This part holds a servo motor's wound core between two end castings and carries off about 40 W. Measure rearward from its front face; the rear face is at 45.5 mm.

- Core: 56.8 mm across, bore 30, from 7 to 37. Coil ends and live joints (200 V) reach from 1.6 to 43.7. A 29.1 mm rotor turns in the bore.
- Four 5 mm steel tubes run from face to face at (±15, ±25.8) and take the clamping.
- Casting spigots, 2 mm high: 35.98 in front, 33.98 behind.
- M5 screw heads, 8.5 across, pass outside at (±24.75, ±24.75).
- M3 screw tips come 0.1 through the rear plane at (±26, ±14.5).
- Four leads leave toward -y at 41.1, through a rubber bush 23 wide and 8.7 high, whose inner face is 37.5 from the axis.

Stay within 60 mm square elsewhere. Copper reaches 125 °C. 50,000 a year.

The heat has to cross this part and the live joints have to be sealed in it, so I mould it round the wired core instead of fitting a housing. The material is bakelite, in a heat-conducting grade of 2 W/mK or more, which doesn't soften at 125 °C.

The outline is a 60 mm square with a relief of 4.8 mm radius round each mounting screw, 0.55 mm clear of its head. That leaves 1.3 to 1.5 mm of resin over the core at the flats. The sides have 0.5° of draft, narrowing to the front.

A mandrel keeps the core's bore open. A block 23 by 9 mm on the cable side encloses the leads and ends at the bush.

Moulding can't hold the spigot fits, so both ends carry 0.4 mm of stock. They are turned with the tubes in them, which brings resin and steel flush. The registers are 36 and 34 mm, 2.2 deep, so the spigots never bottom. Pockets 1 mm deep clear the screw tips. Behind the live joints 1.8 mm of resin remains.

CAD program (build123d, mm):

```python
"""Stator body."""

import functools
import math
from build123d import *

FRAME = 60
FLANGE_T = 9
BOLT_CIRCLE = 70
BOLT_XY = BOLT_CIRCLE / 2 / math.sqrt(2)
RELIEF_R = 4.8
RELIEF_TOP_FLARE, RELIEF_SIDE_FLARE = 8, 24
EDGE_R = 0.8
BODY_L, BODY_DRAFT = 45.5, 0.5
BRACKET_AT = FLANGE_T + BODY_L
STOCK = 0.4  # left on cast and moulded faces that are turned
LEAD_IN = 0.4
M3_CLEAR = 3.4
SPIGOT_WALL = 2
REGISTER_DEPTH = 2.2
FRONT_BEARING = (15, 32, 9, 20.4)  # 6002 ZZ C3
FRONT_SEAT_D = FRONT_BEARING[1]  # the bearing's seat in the front casting, whose spigot surrounds it
FRONT_REGISTER_D = FRONT_SEAT_D + 2 * SPIGOT_WALL
TIE_XY = (15, 25.8)
SLOTS = 12
SLOT_PITCH = 360 / SLOTS
CORE_D, BORE_D = 56.8, 30
SHEET_T, SHEETS = 0.5, 60
STACK_L = SHEETS * SHEET_T
STACK_AT = 16
STACK_END = STACK_AT + STACK_L
TOOTH_W = 3.8
SLOT_OPENING = 1.6
TIP_R = 16
SLOT_FLOOR_R = 25.6
SPACER_D, SPACER_WALL, SEAM_R = 5, 0.8, 0.5  # a tube round each tie screw; the four are welded into grooves in the core's back
LINING_T = 0.75
LINING_DRAFT = 0.5
LIP_GAP = 2.2
CAP_D = 56
CAP_T = 1.5
CAP_H = 5.4
CAP_WALL_D = 53.2
TIP_WALL_H = 3.6
GATE_W, GATE_STUB = 2.5, 0.2  # what is left of the gate on the rear cap's edge
SADDLE_R = 1  # the wire's bed on a tooth's end
COIL_FROM_R, COIL_GAP = 17, 1.2  # the coil stands 1.3 back from the bare iron of the slot's mouth; the gap is the winding needle's
COIL_TO_R = SLOT_FLOOR_R - LINING_T
POST_R = 26.5
POST_SPREAD = 7.5
POST_D = 1
POST_L = 5.5
POST_BOSS_D = 2.6
POST_BOSS_H = 3.2
WINDOW_W = 2.2
RING_BOARD_OD, RING_BOARD_ID, RING_BOARD_T, RING_BOARD_NOTCH_R = 55.6, 37, 1, 3.4
PIN_PROUD = 0.3
RING_BOARD_AT = STACK_END + CAP_H
POST_FOOT = CAP_H + RING_BOARD_T + PIN_PROUD - POST_L
MANDREL_KEY = 0.1
REAR_REGISTER_D = 34
TIP_POCKET_DEPTH = 1  # room for the cover screws' tips
BLOCK_W, BLOCK_L, BLOCK_R, BLOCK_REACH, BUSH_REACH = 23, 9, 0.5, 37.5, 40.5
BUSH_SETBACK, BUSH_HOLE_D = 0.3, 1.8  # it grips the wires, and the mould shuts on it
BUSH_KEY_W, BUSH_KEY_H, BUSH_KEY_L, BUSH_KEY_FLARE = 18.4, 4.4, 1.5, 20  # a dovetail in the resin
TERMINAL_Y, BARREL_W, BARREL_L, BARREL_NOSE = -30.5, 2.6, 5, 0.8
RING_TAB_XS, RING_TAB_REACH = (-9, 4.2), 32.3
TAG_W, TAG_L, TAG_T, TAG_EYE_D = 2.8, 11, 0.5, 1.3
WIRE_D, WIRE_PITCH = 2.1, 4.8
WIRE_AT = RING_BOARD_AT - BARREL_W / 2
WIRE_XS = [(1.5 - k) * WIRE_PITCH for k in range(4)]  # earth, U, W, V
COVER_SCREW_XY = (26, 14.5)
BOTTOM = (Align.CENTER, Align.CENTER, Align.MIN)
TOP = (Align.CENTER, Align.CENTER, Align.MAX)
TOOTH_ANGLES = [k * SLOT_PITCH for k in range(SLOTS)]
TAG_ANGLE = 270 + math.degrees(math.asin(WIRE_XS[0] / CORE_D * 2))


def tan(angle):
    return math.tan(math.radians(angle))


def polar(radius, angle):
    return radius * math.cos(math.radians(angle)), radius * math.sin(math.radians(angle))


def four(x, y):
    return [(x, y), (-x, y), (-x, -y), (x, -y)]


def turned(points):
    """The solid of revolution about z of an outline of (radius, z) or (radius, z, corner radius)."""
    with BuildPart() as part:
        with BuildSketch(Plane.XZ) as section:
            Polygon(*[p[:2] for p in points], align=None)
            for r, z, corner in (p for p in points if len(p) == 3):
                fillet(section.vertices().sort_by_distance((r, z, 0))[0], corner)
        revolve(axis=Axis.Z)
    return part.part


def tube(outside, inside, low, high):
    return turned([(inside / 2, low), (outside / 2, low), (outside / 2, high), (inside / 2, high)])


def pin(d, tip, root, lean):
    """A drafted pin or boss: d across at its tip, thicker toward its root."""
    return turned([(0, tip), (d / 2, tip), (d / 2 + abs(root - tip) * tan(lean), root), (0, root)])


def drafted(sketch, start, end, angle):
    """A sketch drawn from z = start to z = end; its sides lean in on the way by the angle, or out if that is negative."""
    way = 1 if end > start else -1
    with BuildPart() as part:
        extrude(sketch.moved(Pos(Z=start)), amount=abs(end - start), dir=(0, 0, way))
        if angle:
            draft([f for f in part.faces() if abs(f.normal_at().Z) < 0.5], Plane((0, 0, start), z_dir=(0, 0, way)), angle)
    return part.part


def rounded(width, depth, r, centre=(0, 0)):
    with BuildSketch() as sketch:
        with Locations(centre):
            RectangleRounded(width, depth, r)
    return sketch.sketch


def section(inset=0.0, relief_inset=0.0, edge_r=EDGE_R, drop=0.0):
    """The motor's cross-section, so much inside the 60 mm square and so much inside the reliefs."""
    r = RELIEF_R + relief_inset
    centre = Vector(BOLT_XY, BOLT_XY)
    top, side = (centre + Vector(*polar(r, a)) for a in (180 + RELIEF_TOP_FLARE, 270 - RELIEF_SIDE_FLARE))
    top_end, side_end = top + Vector(*polar(15, 90 + RELIEF_TOP_FLARE)), side + Vector(*polar(15, -RELIEF_SIDE_FLARE))
    with BuildSketch() as relief:
        with BuildLine():
            ThreePointArc(top, centre + Vector(*polar(r, 225)), side)
            Polyline(side, side_end, (side_end.X, top_end.Y), top_end, top)
        make_face()
        mirror(about=Plane.YZ)
        mirror(about=Plane.XZ)
    with BuildSketch() as outline:
        with Locations((0, -drop / 2)):
            Rectangle(FRAME - 2 * inset, FRAME - 2 * inset + drop)
        add(relief.sketch, mode=Mode.SUBTRACT)
        if edge_r:
            fillet([v for v in outline.vertices() if max(abs(v.X), abs(v.Y)) > FRAME / 2 - inset - 0.001], edge_r)
    return outline.sketch


def beside_lane(along, width):
    """Where a line square to the tooth meets the side of a lane down the middle of the slot."""
    return along / math.cos(math.radians(SLOT_PITCH / 2)) - width / 2 * tan(SLOT_PITCH / 2), width / 2


def bore_outline():
    with BuildSketch() as outline, Locations(Rot(Z=SLOT_PITCH / 2)):
        Circle(BORE_D / 2)
    return outline.sketch


def make_tie_spacer():
    """It spans the body, so that the tie screw clamps flange and bracket metal on metal, and earths both to the core."""
    return tube(SPACER_D, SPACER_D - 2 * SPACER_WALL, 0, BODY_L)


def slot_resin():
    """What the resin fills of each slot: its mouth, and the winding needle's lane."""
    half = [(BORE_D / 2 - 1, SLOT_OPENING / 2), (TIP_R, SLOT_OPENING / 2), (TIP_R, LIP_GAP / 2), beside_lane(COIL_FROM_R, LIP_GAP),
            beside_lane(COIL_FROM_R, COIL_GAP), beside_lane(COIL_TO_R, COIL_GAP)]
    with BuildSketch() as resin:
        with PolarLocations(0, SLOTS, SLOT_PITCH / 2):
            Polygon(*[(x, -y) for x, y in half], *half[::-1], align=None)
    return resin.sketch


def cap_walls(posts, lean=0.0):
    """The walls between which the coil ends lie: one on each tooth tip, and one round the outside, which at the rear has a boss and a window for each post."""
    with BuildSketch() as outside:
        Circle(CAP_WALL_D / 2)
    with BuildSketch() as inside:
        RegularPolygon(COIL_TO_R, SLOTS, major_radius=False, rotation=SLOT_PITCH / 2)
    with BuildSketch() as tips:
        RegularPolygon(COIL_FROM_R, SLOTS, major_radius=False, rotation=SLOT_PITCH / 2)
        add(bore_outline(), mode=Mode.SUBTRACT)
        with PolarLocations(0, SLOTS, SLOT_PITCH / 2):
            Rectangle(COIL_TO_R, LIP_GAP + STACK_L * tan(LINING_DRAFT), align=(Align.MIN, Align.CENTER), mode=Mode.SUBTRACT)
    with BuildPart() as walls:
        add(drafted(outside.sketch, CAP_T, CAP_H, lean))
        add(drafted(inside.sketch, CAP_T, CAP_H, -lean), mode=Mode.SUBTRACT)
        add([drafted(tip, CAP_T, TIP_WALL_H, lean) for tip in tips.faces()])
        if posts:
            with PolarLocations(POST_R, 2 * SLOTS, POST_SPREAD):
                add(pin(POST_BOSS_D - 2 * (POST_BOSS_H - CAP_T) * tan(lean), POST_BOSS_H, CAP_T, lean))
                add(drafted(rounded(2 * WINDOW_W, WINDOW_W, 0.2), POST_BOSS_H, CAP_H, -lean), mode=Mode.SUBTRACT)
    return walls.part


@functools.cache
def coil_bundle():
    """The outside of the coil on the tooth along +x; z = 0 is the middle of the stack."""
    half = COIL_TO_R * tan(SLOT_PITCH / 2) - COIL_GAP / 2 / math.cos(math.radians(SLOT_PITCH / 2))
    build = half - TOOTH_W / 2 - LINING_T
    with BuildPart() as bundle:
        with Locations(Plane.YZ):
            add(drafted(rounded(2 * half, STACK_L + 2 * (CAP_T + build), SADDLE_R + build), COIL_TO_R, COIL_FROM_R, SLOT_PITCH / 2))
    return bundle.part


TERMINALS_XY = [(x, TERMINAL_Y) for x in WIRE_XS[1:]]


def ring_board_outline():
    with BuildSketch() as outline:
        Circle(RING_BOARD_OD / 2)
        with Locations((RING_TAB_XS[0], -RING_TAB_REACH)):  # a tab reaches into the lead block
            Rectangle(RING_TAB_XS[1] - RING_TAB_XS[0], RING_TAB_REACH, align=Align.MIN)
        fillet([v for v in outline.vertices() if v.Y < -1], 1)
        Circle(RING_BOARD_ID / 2, mode=Mode.SUBTRACT)
        with Locations(*four(*TIE_XY)):
            Circle(RING_BOARD_NOTCH_R, mode=Mode.SUBTRACT)
    return outline.sketch


def make_terminal_pin():
    """Crimped on a lead's conductor and insulation; z = 0 lies under the board, and the lead leaves toward -y."""
    with BuildPart() as terminal:
        with Locations((0, BARREL_NOSE)):
            Box(BARREL_W, BARREL_L, BARREL_W, align=(Align.CENTER, Align.MAX, Align.MAX))
        fillet(terminal.edges().filter_by(Axis.Y).group_by(Axis.Z)[0], 1)
        with BuildSketch(Plane.XZ.offset(BARREL_NOSE)), Locations((0, -BARREL_W / 2)):
            Circle(WIRE_D / 2)
        extrude(amount=BARREL_L, mode=Mode.SUBTRACT)
        Cylinder(POST_D / 2, RING_BOARD_T + PIN_PROUD, align=BOTTOM)
    return terminal.part


def make_earth_tag():
    """x = 0 lies on the core's back, and the earth lead is soldered through the eye at z = 0."""
    with BuildPart() as tag:
        with BuildSketch(Plane.YZ):
            Circle(TAG_W / 2)
            Rectangle(TAG_W, TAG_L - TAG_W / 2, align=(Align.CENTER, Align.MAX))
            Circle(TAG_EYE_D / 2, mode=Mode.SUBTRACT)
        extrude(amount=TAG_T)
    return tag.part


def make_lead_bush():
    """z = 0 is the wires' level."""
    front, flare = BRACKET_AT - BLOCK_L - WIRE_AT, BUSH_KEY_L * tan(BUSH_KEY_FLARE)
    with BuildPart() as bush:
        with Locations((0, -BUSH_REACH, front)):
            Box(BLOCK_W, BUSH_REACH - BLOCK_REACH, BLOCK_L - BUSH_SETBACK, align=(Align.CENTER, Align.MIN, Align.MIN))
        fillet(bush.edges().filter_by(Axis.Y).group_by(Axis.Z)[0], BLOCK_R)
        with BuildSketch():
            with Locations((0, -BLOCK_REACH)):
                Polygon((-BUSH_KEY_W / 2, 0), (BUSH_KEY_W / 2, 0), (BUSH_KEY_W / 2 + flare, BUSH_KEY_L), (-BUSH_KEY_W / 2 - flare, BUSH_KEY_L), align=None)
        extrude(amount=BUSH_KEY_H / 2, both=True)
        with BuildSketch(Plane.XZ):
            with Locations(*[(x, 0) for x in WIRE_XS]):
                Circle(BUSH_HOLE_D / 2)
        extrude(amount=BUSH_REACH, mode=Mode.SUBTRACT)
    return bush.part


@functools.cache
def wound_stator():
    """The wound and wired core with its leads and bush as one solid, as it stands in the body's mould; z = 0 is the body's front face."""
    front, rear, level = STACK_AT - FLANGE_T, STACK_END - FLANGE_T, WIRE_AT - FLANGE_T
    with BuildPart() as unit:
        for outside, beyond in ((CORE_D, 0), (CAP_D, CAP_T)):
            with BuildSketch(Plane.XY.offset(front - beyond)) as ring:
                Circle(outside / 2)
                with Locations(*four(*TIE_XY)):
                    Circle(SPACER_D / 2)
                fillet([v for v in ring.vertices() if abs(v.Y) > 1 and abs(math.hypot(v.X, v.Y) - outside / 2) < 0.001], SEAM_R)
                with Locations(*four(*TIE_XY)):
                    Circle(SPACER_D / 2 - SPACER_WALL, mode=Mode.SUBTRACT)
                add(bore_outline(), mode=Mode.SUBTRACT)
                add(slot_resin(), mode=Mode.SUBTRACT)
            extrude(amount=STACK_L + 2 * beyond, dir=(0, 0, 1))
        with Locations(Location((0, 0, front), (0, 180, 0))):
            add(cap_walls(False))
        with Locations((0, 0, rear)):
            add(cap_walls(True))
            with Locations((CAP_D / 2, 0)):
                Box(2 * GATE_STUB, GATE_W, CAP_T, align=BOTTOM)
        with Locations(*four(*TIE_XY)):
            add(make_tie_spacer())
        with Locations(*[Location((0, 0, (front + rear) / 2), (0, 0, a)) for a in TOOTH_ANGLES]):
            add(coil_bundle())
            with Locations((COIL_TO_R, 0, STACK_L / 2 + CAP_H)):  # the wedge under the board, which the resin doesn't reach
                Box(4.4, 8.4, 2.5, align=(Align.MAX, Align.CENTER, Align.MAX))
        with PolarLocations(POST_R, 2 * SLOTS, POST_SPREAD), Locations((0, 0, rear + POST_BOSS_H)):  # the posts with their wraps and solder
            Cylinder(POST_BOSS_D / 2, CAP_H - POST_BOSS_H, align=BOTTOM)
            Box(WINDOW_W, WINDOW_W, CAP_H - POST_BOSS_H, align=(Align.MAX, Align.CENTER, Align.MIN))
            Cylinder(POST_D / 2, POST_FOOT + POST_L - POST_BOSS_H, align=BOTTOM)
        extrude(ring_board_outline().moved(Pos(Z=rear + CAP_H)), amount=RING_BOARD_T, dir=(0, 0, 1))
        with Locations(*[(*xy, rear + CAP_H) for xy in TERMINALS_XY]):
            add(make_terminal_pin())
        with Locations(Location((*polar(CORE_D / 2, TAG_ANGLE), level), (0, 0, TAG_ANGLE))):
            Box(2 * TAG_T, TAG_W, TAG_L - TAG_W / 2, align=TOP)  # the earth tag's seams
            add(make_earth_tag())
        with Locations((0, 0, level)):
            add(make_lead_bush())
        for x, (_, y) in zip(WIRE_XS, (polar(CORE_D / 2 - TAG_T, TAG_ANGLE), *TERMINALS_XY)):
            with Locations((x, y, level)):
                Cylinder(WIRE_D / 2, BUSH_REACH + y, rotation=(90, 0, 0), align=BOTTOM)
    return unit.part


def lead_block():
    """The resin round the leads and their joints; z = 0 is the body's front face."""
    front, rear, half = BODY_L - BLOCK_L, BODY_L + STOCK, BLOCK_W / 2
    foot = half - (rear - front) * tan(1)
    with BuildPart() as block:
        with BuildSketch(Plane.XZ.offset(CORE_D / 2)) as profile:
            Polygon((-foot, front), (foot, front), (half, rear), (-half, rear), align=None)
            fillet(profile.vertices().group_by(Axis.Y)[0], BLOCK_R)
        extrude(amount=BLOCK_REACH - CORE_D / 2)
    return block.part


def body_moulding():
    """The resin as it leaves the mould, the stator's room not yet taken out; both ends and registers have stock."""
    rear = BODY_L + STOCK
    with BuildPart() as body:
        add(drafted(section(), rear, -STOCK, BODY_DRAFT))
        add(lead_block())
        for end in (0, BODY_L):  # the mandrel's keys, which run in the slots' mouths, taper
            add(pin(BORE_D + MANDREL_KEY, STACK_AT - FLANGE_T - TIP_WALL_H / 2, end, BODY_DRAFT), mode=Mode.SUBTRACT)
        add(pin(FRONT_REGISTER_D - 2 * STOCK, REGISTER_DEPTH - STOCK, -STOCK, 1), mode=Mode.SUBTRACT)
        add(pin(REAR_REGISTER_D - 2 * STOCK, BODY_L - REGISTER_DEPTH + STOCK, rear, 1), mode=Mode.SUBTRACT)
        with Locations(*[(*xy, -STOCK) for xy in four(*TIE_XY)]):  # the mould's pins carry the spacers, and shut on their ends
            Cylinder(SPACER_D / 2, rear + STOCK, align=BOTTOM, mode=Mode.SUBTRACT)
        with Locations(*four(*COVER_SCREW_XY)):
            add(pin(M3_CLEAR + 0.2, BODY_L - TIP_POCKET_DEPTH, rear, 1), mode=Mode.SUBTRACT)
    return body.part


far, c, front_r, rear_r = FRAME, LEAD_IN, FRONT_REGISTER_D / 2, REAR_REGISTER_D / 2
with BuildPart() as body:
    add(body_moulding())
    add(turned([(0, REGISTER_DEPTH), (front_r, REGISTER_DEPTH), (front_r, c), (front_r + c, 0), (far, 0), (far, BODY_L), (rear_r + c, BODY_L),
                (rear_r, BODY_L - c), (rear_r, BODY_L - REGISTER_DEPTH), (0, BODY_L - REGISTER_DEPTH)]), mode=Mode.INTERSECT)
    add(wound_stator(), mode=Mode.SUBTRACT)

result = body.part
```
